The tank of a field sprayer has a raised deck, 4 mm high and about 355 mm wide, that ends 14 mm behind the seam, which is the nose hood's rear edge. This part carries the deck's line on across the hood's roof and gives a flat bed for a thin grip sheet. The roof is 3 mm painted ABS, flat, 420 mm wide at the seam and still about 370 mm wide 312 mm ahead of it; it must stay watertight, and the hood is slid off forward for service with this part on it. Loads are hands and tools laid down, in sun and rain. The firm needs 200 a year.

The height is given by the neighbour: 4 mm sheet meets the deck at the same height. ABS is the roof's own material, so both grow alike in the sun and the glue line is not sheared. Gluing also leaves the roof without holes, and it stays watertight.

In plan the plate is 352 mm wide at the seam, close to the deck it continues. Its sides curve gently inward, then run into a round tip about 312 mm ahead. The narrowing keeps it well inside the roof, which itself gets narrower toward the front. The round tip has no corner for a branch to catch and peel.

The rear edge is straight and starts 1 mm ahead of the seam, so it doesn't overhang the hood's edge. That leaves 15 mm to the tank's deck, and the two never rub when the hood slides forward or back.

There are no holes and no bends. A router cuts the curved outline from sheet without a die or mould, which suits 200 a year, and the plate is painted before the grip sheet goes on. It must not be cut by laser: ABS melts at the edge and gives off hydrogen cyanide.

The model, in build123d:

```python
"""Nose deck."""

from build123d import *

SEAM_X = 530
DECK_T = 4
DECK_PLATE_HALF = (186, 176)
DECK_TIP_X = 842


def nose_deck_outline(inset=0):
    """From the seam to a round tip: a side arc, the tip, and a side arc."""
    half, length = DECK_PLATE_HALF[1] - inset, DECK_TIP_X - SEAM_X - 2.2 * inset
    with BuildSketch() as flat:
        with BuildLine():
            side = TangentArc((1, -half), (0.84 * length, -0.58 * half), tangent=(1, -0.02))
            TangentArc(side @ 1, (0.84 * length, 0.58 * half), tangent=(0.16 * length * 2 * 0.58 * half, (0.58 * half) ** 2 - (0.16 * length) ** 2))
            TangentArc((1, half), (0.84 * length, 0.58 * half), tangent=(1, 0.02))
            Line((1, half), (1, -half))
        make_face()
    return flat.sketch


with BuildPart() as plate:
    extrude(nose_deck_outline(), amount=DECK_T, dir=(0, 0, 1))

result = plate.part
```
